- Largest gear of a building kit, module 1 with 60 teeth; it must mesh on parallel axles and at right angles.
- On a toy helicopter it caps the rotor and drives the blades, which have only round holes.
- Datum: the blades' top face, on which the gear's back lies.
- Axle: cross-shaped, 7.5 mm over arms 2 mm thick, ending 4.9 mm above the datum. The gear slides on by hand with about 20 N and is held by friction.
- Two pin heads, 8.6 mm across, stand 1.4 mm above the datum, 20 mm either side of the axis on one line.
- Torque: 0.1 N m either way, so 2.5 N at each head.
- A crank handle fits a 4 mm hole 20 mm from the axis.
- 40,000 a year; 60 °C.

The pin heads are the only grip on the blades, so the gear's back is hollow, 3.4 mm deep, and two ribs cross it. They take both heads between them with about 0.15 mm of play and push them either way. The channel is turned 22 degrees from the crank hole, which places that hole just outside it.

Sixty teeth make 61.6 mm over the tips at 7.4 mm thickness, with a bevel on top for meshing at right angles. A solid disc of that size would sink and warp, so a dish above and the hollow below leave a 1.8 mm web and a 1.6 mm rim.

The hub's slots lie between thin bands, slit into eight leaves from the back. Their pads are 0.16 mm tight on the axle's arms and lie within 2.2 mm of the back, well inside the 4.9 mm that the axle reaches.

It is moulded in ABS in a three-plate mould, without slides.

The part in CadQuery (millimetres):

```python
"""Yellow gear."""

from math import acos, cos, degrees, pi, radians, sin, sqrt, tan
import cadquery as cq

CROSS_PLAY = 0.06
HUB_GRIP = 0.16
PAD_RADIUS, PAD_WIDTH, PAD_RAMP, PAD_CREST = 2.6, 0.8, 0.8, 0.6
DRAFT = 0.5
CROSS, CROSS_ARM, CROSS_BLEND = 7.5, 2, 0.6
COLLAR = 8.6
CRANK_HOLE = 4
KIT_MODULE, KIT_ADDENDUM, KIT_BACKLASH = 1, 0.8, 0.3
YELLOW_TEETH = 60
GEAR_WIDTH, BEVEL_HEIGHT, BEVEL_RUN = 7.4, 2.8, 5
CROWN_DROP, CROWN_RUN = 0.6, 2.2  # where the bevel of the teeth flattens toward the land
DISH_DEPTH, DISH_LAND, DISH_FILLET = 2.2, 2.6, 1.2
GEAR_WEB, GEAR_RIM = 1.8, 1.6  # hollow back
HUB, HUB_WINDOW, HUB_RIB, HUB_BLEND = 13, 10.4, 1, 1
LEAF_HEIGHT, LEAF_SLIT = GEAR_WIDTH - DISH_DEPTH - GEAR_WEB, 1
YELLOW_CRANK = 20
CRANK_BOSS = 6
DOG_ANGLE, DOG_PLAY = 22, 0.1  # channel in the yellow gear's back, from its crank hole
RIB = 1.2


def polar(radius, angle):
    return radius * cos(radians(angle)), radius * sin(radians(angle))


def turned(profile):
    """Revolves a profile of (radius, height) about the z axis."""
    return cq.Workplane("XZ").polyline(profile).close().revolve(360, (0, 0, 0), (0, 1, 0))


def cross(span, arm, blend):
    """Four arms with rounded corners between them."""
    radius, side = span / 2, arm / 2
    end = sqrt(radius**2 - side**2)
    middle = side + blend * (1 - sqrt(0.5))
    outline = cq.Workplane("XY").moveTo(end, -side)
    for c, s in ((1, 0), (0, 1), (-1, 0), (0, -1)):

        def at(x, y):
            return x * c - y * s, x * s + y * c

        outline = (
            outline.threePointArc(at(radius, 0), at(end, side))
            .lineTo(*at(side + blend, side))
            .threePointArc(at(middle, middle), at(side, side + blend))
            .lineTo(*at(side, end))
        )
    return outline.close().val()


def cross_slots(span, floor, mouth):
    """Slots for the kit's cross axle, which open by their draft from one height to the other."""
    opening = 2 * abs(mouth - floor) * tan(radians(DRAFT))
    sections = [
        cross(span + more, CROSS_ARM + CROSS_PLAY + more, HUB_BLEND - more / 2).moved(cq.Location((0, 0, z)))
        for z, more in ((floor, 0), (mouth, opening))
    ]
    return cq.Workplane(obj=cq.Solid.makeLoft(sections, True))


def grip_pads(radius, grip, start, crest_from, crest_to, end):
    """A pad on both flanks of a slot, with its crest between two heights and a ramp on to each end."""
    crest, flank = (CROSS_ARM - grip) / 2, CROSS_ARM / 2 + 0.1
    pad = (
        cq.Workplane("YZ", origin=(radius, 0, 0))
        .polyline([(flank + 0.2, start), (flank, start), (crest, crest_from), (crest, crest_to), (flank, end), (flank + 0.2, end)])
        .close()
        .extrude(PAD_WIDTH / 2, both=True)
    )
    return pad.union(pad.mirror("XZ"))


def toothed(module, teeth, backlash, addendum, inward, z):
    """The outline of an involute wheel of 20 degrees with a tooth on +x; inward slides the teeth toward the middle."""
    pitch, pressure = module * teeth / 2, radians(20)
    base = pitch * cos(pressure)
    root, tip = pitch - 1.25 * module, pitch + module * addendum
    middle = (root + tip) / 2

    def flank(radius, side, k):
        roll = acos(base / radius)
        thickness = module * pi / 2 - backlash / 2
        half = thickness / 2 / pitch + tan(pressure) - pressure - tan(roll) + roll
        return polar(radius - inward, side * degrees(half) + 360 * k / teeth)

    outline = cq.Workplane("XY", origin=(0, 0, z)).moveTo(*flank(root, -1, 0))
    for k in range(teeth):
        outline = (
            outline.threePointArc(flank(middle, -1, k), flank(tip, -1, k))
            .lineTo(*flank(tip, 1, k))
            .threePointArc(flank(middle, 1, k), flank(root, 1, k))
            .lineTo(*flank(root, -1, k + 1))
        )
    return outline.close().val()


def land_radius(teeth):
    return KIT_MODULE * (teeth / 2 + KIT_ADDENDUM) - BEVEL_RUN


def bevelled_wheel(teeth):
    """Spur teeth that run on over the bevel, so that the gear also meshes at right angles."""
    spur = GEAR_WIDTH - BEVEL_HEIGHT
    taper = spur * tan(radians(DRAFT + 0.2))
    thinned = KIT_BACKLASH + 4 * taper
    levels = [(0, 0, KIT_BACKLASH), (spur, taper, thinned), (GEAR_WIDTH - CROWN_DROP, CROWN_RUN, thinned), (GEAR_WIDTH - 0.1, BEVEL_RUN - 0.3, thinned)]
    rims = [toothed(KIT_MODULE, teeth, backlash, KIT_ADDENDUM, inward, z) for z, inward, backlash in levels]
    core = turned([(0, 0), (land_radius(teeth), 0), (land_radius(teeth) - taper, GEAR_WIDTH), (0, GEAR_WIDTH)])
    return cq.Workplane(obj=cq.Solid.makeLoft(rims, True)).union(core)


def dish(radius, depth, blend):
    hollow = turned([(0, GEAR_WIDTH - depth), (radius - depth / 5, GEAR_WIDTH - depth), (radius, GEAR_WIDTH), (0, GEAR_WIDTH)])
    return hollow.faces("<Z").edges().fillet(blend)


def spring_hub(gear, window_depth):
    """Slots for the kit's cross axle between four bands, with a window behind each band.
    From the back the bands are slit into eight spring leaves, and each leaf has a pad at its free corner."""
    for mouth in (0, GEAR_WIDTH):
        gear = gear.cut(cross_slots(HUB_WINDOW, PAD_RAMP + PAD_CREST / 2, mouth))
    windows = cq.Sketch().circle(HUB_WINDOW / 2).face(cross(HUB, CROSS_ARM + 2 * HUB_RIB, CROSS_BLEND), mode="s")
    gear = gear.cut(cq.Workplane("XY").placeSketch(windows).extrude(window_depth, taper=DRAFT))
    slit = cq.Workplane("XY").rect(CROSS, LEAF_SLIT).extrude(LEAF_HEIGHT, taper=DRAFT)
    for turn in (45, -45):
        gear = gear.cut(slit.rotate((0, 0, 0), (0, 0, 1), turn))
    pads = grip_pads(PAD_RADIUS, HUB_GRIP, 0, PAD_RAMP, PAD_RAMP + PAD_CREST, 2 * PAD_RAMP + PAD_CREST)
    for turn in (0, 90, 180, 270):
        gear = gear.union(pads.rotate((0, 0, 0), (0, 0, 1), turn))
    return gear


def rim_radius(teeth):
    """Inside the rim of a hollow back."""
    return KIT_MODULE * (teeth / 2 - 1.25) - GEAR_RIM


teeth = YELLOW_TEETH
crank = YELLOW_CRANK

floor, rim = GEAR_WIDTH - DISH_DEPTH, rim_radius(teeth)
back = floor - GEAR_WEB
lean = back * tan(radians(2 * DRAFT))

gear = bevelled_wheel(teeth)
gear = gear.cut(dish(land_radius(teeth) - DISH_LAND, DISH_DEPTH, DISH_FILLET))
gear = gear.cut(turned([(HUB / 2, 0), (rim, 0), (rim - lean, back), (HUB / 2 + lean, back)]))

# two ribs across the back take the heads of both shaft pins between them and drive the blades both ways
ribs = (
    cq.Workplane("XY", origin=(0, 0, back))
    .rarray(1, COLLAR + DOG_PLAY + RIB, 1, 2)
    .rect(2 * rim, RIB)
    .extrude(-back, taper=DRAFT)
    .rotate((0, 0, 0), (0, 0, 1), DOG_ANGLE)
)
gear = gear.union(ribs)

boss = cq.Solid.makeCone(CRANK_BOSS / 2, CRANK_BOSS / 2 + lean, back, cq.Vector(crank, 0, 0))
gear = gear.union(cq.Workplane(obj=boss))
gear = gear.cut(cq.Workplane("XY").center(crank, 0).circle(CRANK_HOLE / 2).extrude(GEAR_WIDTH))

result = spring_hub(gear, floor)
```
